- Front end of a servo motor: bolts it to the machine and carries the main bearing and shaft seal.
- Datum: mounting face; distances run towards the motor.
- Machine: 110 H7 bore; four M8 screws from behind on a 145 circle at 45°. Two opposite places must also take M10 jacking screws.
- Bearing 25 x 62 x 17, from 6.3 to 23.3: 1,370 N across, 392 N along.
- Shaft's circlip before the bearing: 33 across, from 5.1 to 6.3; goes on from the front, before the seal, spread to 34.2.
- Plate that clamps its outer ring: 78 across, three M3 screws on a 69 circle.
- Seal 25 x 40 x 7, from -2.5 to 4.5.
- Housing: face at 14.5, 123 H7 socket 6.5 deep, O-ring of 1.5 cord, M6 threads at (-35, 58.5) and quarter turns.
- Coil ends: 81 to 116 across, from 14 back; small hooks and pegs at 30°, 75° and every 120° on reach 10.3.
- Outside the machine's 110 bore, nothing may stand before the mounting face; IP65.
- 10,000 a year.

Ten thousand a year pays for a die, and the ribs and pockets then cost nothing per piece. I cast A380 with walls of about 4 and 0.3 to 0.5 of stock on the turned faces.

The 110 pilot is turned first. The shield is then held by it while the bearing seat is turned, so shaft and pilot share one axis. The bearing rests on a shoulder relieved inside 55, which touches only its outer ring. The boss ends 0.15 short of the bearing, so the plate clamps the ring and not the boss.

The M6 heads sink into slots with their seat at 10. With a 1.6 washer and a 6 mm head they stay 2.4 below the mounting face. Two corner holes are plain 9. The other two are tapped M10, whose core still lets an M8 screw through.

Six ribs between the hooks and pegs tie the boss to the spigot ring and end at 12.5, 1.5 from the coil ends.

The model, in CadQuery:

```python
"""Front shield."""

import math
import cadquery as cq

STOCK, SEAT_STOCK = 0.5, 0.3  # on faces that are machined; on the front bearing's shoulder
DRAFT_OUT, DRAFT_IN, DRAFT_BORE = 1.5, 3, 2  # degrees
OUT, IN, BORE = (math.tan(math.radians(a)) for a in (DRAFT_OUT, DRAFT_IN, DRAFT_BORE))
WALL, RIB, ROOT_R = 4, 3, 0.8  # thicknesses; the radius where ribs meet a wall
LEAD_IN = 0.5  # chamfer of pilot, spigot and bearing bore
SLIP = 0.04
CLEAR = {3: 3.4, 6: 6.6}  # clearance holes by thread
PITCH = {2.5: 0.45, 3: 0.5, 4: 0.7, 6: 1, 10: 1.5}
FLANGE, FLANGE_CORNER_D, FLANGE_T = 130, 163, 14.5
PILOT_D, PILOT_H = 110, 5
BOLT_CIRCLE, BOLT_HOLE, JACK_THREAD = 145, 9, 10
PLAIN_HOLES, JACK_HOLES = (45, 225), (135, 315)  # degrees
RECESS_D, RECESS_AT = 89, 3
HUB_D, HUB_AT = 60, -3
TIE_THREAD, TIE_PLACE = 6, (-35, 58.5)  # the screws into the housing, in a pinwheel
TIE_SLOT_W, TIE_SEAT_AT = 15, 10
FLANGE_POCKET = [(21, 62.5, 0.9), (21, 59.5, 0.9), (33, 54, 20), (43.5, 44.5, 1), (43.5, 55, 5), (49, 62.5, 1)]  # cored from behind, beside each bolt
CORE_PINS, CORE_PIN_D = [(-20, 61.3), (-43, 48.5), (-47, 60.5)], 3.8  # and round each screw's slot
SPIGOT_D = 123
SPIGOT_L = 6
SPIGOT_BORE = 118  # clears the coil ends, which are 116 across
CORD_GROOVE_W = 2.1
CORD_GROOVE_H = 1.15
CORD_FROM = 1.5
FRONT_BEARING, FRONT_BEARING_AT = (25, 62, 17), 6.3  # 6305: over 20,000 h at 2000 rpm with the rated loads on the shaft
SEAL_OD, SEAL_W, SEAL_AT, SEAL_MOUTH_D = 40, 7, -2.5, 42.5  # DIN 3760 AS 25 x 40 x 7
SEAL_MOUTH_L, SEAL_LEAD_L, SEAL_LEAD_ANGLE = 0.3, 1.2, 20  # the bore's bright mouth, and the lead-in behind it
LIP_D, ABUTMENT_D, LIP_RELIEF = 36, 55, 0.4  # the wall between seal and bearing
FRONT_BOSS_D, FRONT_LUG_D = 70, 7
RETAINER_D = 78
RETAINER_NIP = 0.15
RETAINER_CIRCLE = 69
RETAINER_SCREWS = 3
RETAINER_DEPTH = 7.5
RETAINER_AT = FRONT_BEARING_AT + FRONT_BEARING[2]
FRONT_BOSS_END_AT = RETAINER_AT - RETAINER_NIP


def polar(d, angle):
    """The point at that angle on a circle of diameter d."""
    return d / 2 * math.cos(math.radians(angle)), d / 2 * math.sin(math.radians(angle))


def turned_by(point, angle):
    x, y = point
    c, s = math.cos(math.radians(angle)), math.sin(math.radians(angle))
    return x * c - y * s, x * s + y * c


TIE_POINTS = [turned_by(TIE_PLACE, a) for a in range(0, 360, 90)]
RETAINER_POINTS = [polar(RETAINER_CIRCLE, k * 360 / RETAINER_SCREWS) for k in range(RETAINER_SCREWS)]


def outline(points):
    """A sketch through corners (x, y) or (x, y, radius)."""
    sketch = cq.Sketch().polygon([p[:2] for p in [*points, points[0]]])
    for x, y, *radius in points:
        if radius:
            sketch = sketch.vertices(cq.selectors.NearestToPointSelector((x, y, 0))).fillet(radius[0]).reset()
    return sketch


def section(points):
    """A half section through corners (r, z), to revolve about z."""
    return cq.Workplane("XZ").placeSketch(outline(points))


def at_points(solid, points, z):
    """Copies of a solid at points on the level z."""
    return cq.Workplane("XY", origin=(0, 0, z)).pushPoints(points).eachpoint(lambda loc: solid.moved(loc))


def drilled_depth(thread, depth):
    return depth + 3 * PITCH[thread]


def blind_thread(thread, depth):
    """A tapped hole down from z = 0, with the tap drill's run-out and point."""
    core, bottom = (thread - PITCH[thread]) / 2, drilled_depth(thread, depth)
    return section([(0, 0), (thread / 2, 0), (thread / 2, -depth), (core, -depth), (core, -bottom), (0, -bottom - core * math.tan(math.radians(20)))]).revolve()


def spigot(d, length):
    """A spigot's turned contour (r, height), from its tip over the O-ring's groove to its foot."""
    r, top = (d - SLIP) / 2, CORD_FROM + CORD_GROOVE_W
    floor = d / 2 - CORD_GROOVE_H
    return [(r - LEAD_IN, length), (r, length - LEAD_IN), (r, top), (floor, top), (floor, CORD_FROM), (r, CORD_FROM), (r, 0)]


def front_shield_casting():
    face, back, tip, nose = -STOCK, FLANGE_T + STOCK, FLANGE_T + SPIGOT_L + STOCK, -PILOT_H - STOCK
    web, seat, floor = RECESS_AT + WALL + 0.5, FRONT_BEARING_AT + SEAT_STOCK, SEAL_AT + SEAL_W - STOCK
    seal, bearing, ring = SEAL_OD / 2 - STOCK, FRONT_BEARING[1] / 2 - STOCK, (RECESS_D + PILOT_D) / 4
    core = [(bearing + 0.2, FRONT_BOSS_END_AT + STOCK), (bearing + 0.2 - (FRONT_BOSS_END_AT - seat) * BORE, seat, 0.8)]
    plate = (
        cq.Sketch()
        .rect(FLANGE + 2 * back * OUT, FLANGE + 2 * back * OUT)
        .circle(FLANGE_CORNER_D / 2 + back * OUT, mode="i")
        .vertices()
        .fillet(3)
        .reset()
    )
    shield = (
        cq.Workplane("XY", origin=(0, 0, back))
        .placeSketch(plate)
        .extrude(face - back, taper=DRAFT_OUT)
        .cut(cq.Workplane("XY").cylinder(3 * back, SPIGOT_BORE / 2 + 1))
    )
    shield = shield.union(section([
        (seal, HUB_AT), (HUB_D / 2, HUB_AT, 0.8), (HUB_D / 2 + (RECESS_AT - HUB_AT) * IN, RECESS_AT, 1),
        (RECESS_D / 2 - (RECESS_AT - nose) * IN, RECESS_AT, 1.5), (RECESS_D / 2, nose),
        (PILOT_D / 2 + STOCK, nose), (PILOT_D / 2 + STOCK + PILOT_H * IN, face), (SPIGOT_D / 2, face), (SPIGOT_D / 2, back),
        (SPIGOT_D / 2 + STOCK + SPIGOT_L * IN, back), (SPIGOT_D / 2 + STOCK, tip), (SPIGOT_BORE / 2, tip),
        (SPIGOT_BORE / 2 - (tip - WALL) * BORE, WALL, 1.5), (ring + 2, WALL, 1), (ring + 1.5, face, 1), (ring - 1.5, face, 1), (ring - 2, web, 1),  # cored behind the pilot
        (FRONT_BOSS_D / 2 + (FRONT_BOSS_END_AT - web) * BORE, web, 1.5), (FRONT_BOSS_D / 2, FRONT_BOSS_END_AT + STOCK), *core,
        (LIP_D / 2 - STOCK, seat), (LIP_D / 2 - STOCK - 0.2, floor), (seal - (floor - HUB_AT) * IN, floor, 0.8)]).revolve())

    # six ribs
    rib_top = FLANGE_T - 2
    shield = shield.union(
        cq.Workplane("XY", origin=(0, 0, -1))
        .polarArray(ring, 0, 360, 6)
        .rect((PILOT_D - RECESS_D) / 2 - RIB, RIB + 1)
        .extrude(WALL + 1, taper=DRAFT_IN)
    )
    shield = shield.union(
        cq.Workplane("XY", origin=(0, 0, WALL))
        .polarArray((FRONT_BOSS_D + SPIGOT_BORE) / 4, 0, 360, 6)
        .rect((SPIGOT_BORE - FRONT_BOSS_D) / 2 + 3, RIB + 1 - 2 * (WALL + 1) * IN)
        .extrude(rib_top - WALL, taper=DRAFT_IN)
    )
    # the short edges that end at the ribs' top lie on the walls; the roots below follow by tangency
    shield = (
        shield.edges()
        .filter(lambda e: e.Length() < 10 and abs(max(e.startPoint().z, e.endPoint().z) - rib_top) < 0.01)
        .fillet(ROOT_R)
    )

    # lugs for the retainer's screws
    lug_l = FRONT_BOSS_END_AT + STOCK - web + 1
    lug = cq.Solid.makeCone(FRONT_LUG_D / 2 + lug_l * OUT, FRONT_LUG_D / 2, lug_l)
    lug_points = [polar(RETAINER_CIRCLE + 1, k * 360 / RETAINER_SCREWS) for k in range(RETAINER_SCREWS)]
    shield = shield.union(at_points(lug, lug_points, web - 1))
    shield = shield.cut(section([(0, seat), *core[::-1], (0, FRONT_BOSS_END_AT + STOCK)]).revolve())

    x, y, flare = *TIE_PLACE, FLANGE / 2 - 2
    half = TIE_SLOT_W / 2
    slot = (
        cq.Workplane("XY", origin=(0, 0, face))
        .placeSketch(outline([(x - half, y - half, half - 0.1), (x + half, y - half, half - 0.1), (x + half, flare, 2),
                              (x + half + 4, flare + 6), (x - half - 4, flare + 6), (x - half, flare, 2)]))
        .extrude(TIE_SEAT_AT - face, taper=DRAFT_IN)
    )
    pocket = (
        cq.Workplane("XY", origin=(0, 0, back))
        .placeSketch(outline(FLANGE_POCKET))
        .extrude(WALL - back, taper=DRAFT_IN)
    )
    for turn in range(0, 360, 90):
        shield = shield.cut(slot.rotate((0, 0, 0), (0, 0, 1), turn))
        shield = shield.cut(pocket.rotate((0, 0, 0), (0, 0, 1), turn))

    pin = cq.Solid.makeCone(CORE_PIN_D / 2 - (back - WALL) * IN, CORE_PIN_D / 2, back - WALL)
    shield = shield.cut(at_points(pin, [turned_by(p, turn) for p in CORE_PINS for turn in range(0, 360, 90)], WALL))
    bolt = cq.Solid.makeCone(BOLT_HOLE / 2 - STOCK, BOLT_HOLE / 2 - STOCK - (back - face) * BORE, back - face)
    return shield.cut(at_points(bolt, [polar(BOLT_CIRCLE, a) for a in PLAIN_HOLES + JACK_HOLES], face))


FRONT_FACE = [(RECESS_D / 2 - 2, -PILOT_H), (PILOT_D / 2 - LEAD_IN, -PILOT_H), (PILOT_D / 2, LEAD_IN - PILOT_H), (PILOT_D / 2, 0), (FLANGE_CORNER_D / 2 + 2, 0)]
FRONT_SPIGOT = [(SPIGOT_BORE / 2 - 2, FLANGE_T + SPIGOT_L), *[(r, FLANGE_T + z) for r, z in spigot(SPIGOT_D, SPIGOT_L)], (FLANGE_CORNER_D / 2 + 2, FLANGE_T)]
SEAL_BORE = [(SEAL_MOUTH_D / 2, HUB_AT), (SEAL_OD / 2 + SEAL_LEAD_L * math.tan(math.radians(SEAL_LEAD_ANGLE)), HUB_AT + SEAL_MOUTH_L),
             (SEAL_OD / 2, HUB_AT + SEAL_MOUTH_L + SEAL_LEAD_L), (SEAL_OD / 2, SEAL_AT + SEAL_W), (LIP_D / 2, SEAL_AT + SEAL_W)]
FRONT_SEAT = [(FRONT_BEARING[1] / 2 + LEAD_IN, FRONT_BOSS_END_AT), (FRONT_BEARING[1] / 2, FRONT_BOSS_END_AT - LEAD_IN), (FRONT_BEARING[1] / 2, FRONT_BEARING_AT),
              (ABUTMENT_D / 2, FRONT_BEARING_AT), (ABUTMENT_D / 2 - LIP_RELIEF, FRONT_BEARING_AT - LIP_RELIEF), (LIP_D / 2, FRONT_BEARING_AT - LIP_RELIEF)]


def beyond(contour, z):
    """All that lies between a turned contour and the level z."""
    return section([(contour[0][0], z), *contour, (contour[-1][0], z)])


shield = (
    front_shield_casting()
    .cut(beyond(FRONT_FACE, -2 * PILOT_H).revolve())
    .cut(beyond(FRONT_SPIGOT, 2 * FLANGE_T).revolve())
    .cut(section([(0, HUB_AT), *SEAL_BORE, *FRONT_SEAT[::-1], (0, FRONT_BOSS_END_AT)]).revolve())
    .cut(cq.Workplane("XY", origin=(0, 0, FRONT_BOSS_END_AT)).circle(RETAINER_D / 2 + 1).extrude(2 * STOCK))
    .cut(at_points(blind_thread(3, RETAINER_DEPTH).val(), RETAINER_POINTS, FRONT_BOSS_END_AT))
    .cut(cq.Workplane("XY").pushPoints(TIE_POINTS).circle(CLEAR[TIE_THREAD] / 2).extrude(2 * FLANGE_T))
)
for angles, d in ((PLAIN_HOLES, BOLT_HOLE), (JACK_HOLES, JACK_THREAD)):
    shield = (
        shield.copyWorkplane(cq.Workplane("YX"))  # looks at the front, with x and y swapped
        .pushPoints([polar(BOLT_CIRCLE, a)[::-1] for a in angles])
        .cskHole(d, JACK_THREAD + 0.4, 90)
    )

result = shield
```
